- Purpose: to seal the lid of a suction duct, so that a fan draws its air from the pads and not from inside the robot.
- Duct opening, centred on the datum: 119 x 30 mm with 3 mm corners, joined to a round of 31 mm radius in the middle by 6 mm fillets.
- Duct wall: 2 mm thick at its rim.
- Lid: flat underside, held 1.0 mm above the rim by its screw bosses. A kerb on it drops into the opening with 0.15 mm of play.
- Bosses, 5.3 mm across, at (±20.9, ±48), (±24.7, ±29.5), (31, 22) and (-31, -22) mm. The lid is screwed to the first eight and rests on the last two.
- Pressure: 2.8 kPa lower inside the duct; damp air.
- It goes on the lid before assembly and must stay there when the lid is turned over.
- 50,000 a year.

The bosses fix the gap at 1.0 mm, so the gasket only has to fill it and never carries the screws' force. A soft closed-cell foam does that without bowing a thin lid; open cells would let air through and soak up the damp. I take 1.5 mm, which is squeezed by a third and still touches where the mouldings are a few tenths out of flat.

The inner edge follows the duct's opening, so the lid's kerb places it. The band is 2.6 mm wide: it covers the 2 mm wall with 0.6 mm over for misplacement, and passes the nearest bosses, which begin 3.25 mm from the opening, by 0.65 mm. The gasket's play on the kerb and the kerb's in the duct add up to 0.3 mm, so both margins are enough. A band of 3.1 mm would pass the bosses by only 0.15 mm, and the foam could catch on one and hold the lid up there.

The shape is flat with one thickness throughout, so a steel-rule die cuts it from self-adhesive sheet in one stroke. The adhesive holds it on the lid while the lid is turned over.

CAD program (CadQuery, mm):

```python
"""Duct gasket."""

import math

import cadquery as cq

DUCT_W = 30
DUCT_L = 119
DUCT_R = 31
GASKET_T = 1.5
GASKET_W = 2.6  # covers the duct's 2 mm wall, and stays clear of the lid's bosses


def duct_plan(grow=0):
    """The duct's opening in plan, widened all round by grow, as a solid of the gasket's thickness."""
    x = DUCT_W / 2 + grow
    y = DUCT_L / 2 + grow
    r = DUCT_R + grow
    y_arc = math.sqrt(r**2 - x**2)
    return (
        cq.Workplane("XY")
        .moveTo(x, -y_arc)
        .threePointArc((r, 0), (x, y_arc))
        .lineTo(x, y)
        .lineTo(-x, y)
        .lineTo(-x, y_arc)
        .threePointArc((-r, 0), (-x, -y_arc))
        .lineTo(-x, -y)
        .lineTo(x, -y)
        .close()
        .extrude(GASKET_T)
        .edges("|Z")
        .filter(lambda e: abs(e.Center().y) > DUCT_R + 4)
        .fillet(3 + grow)
        .edges("|Z")
        .filter(lambda e: abs(e.Center().y) < DUCT_R + 4)
        .fillet(6 - grow)
    )


gasket = duct_plan(GASKET_W).cut(duct_plan())

result = gasket
```
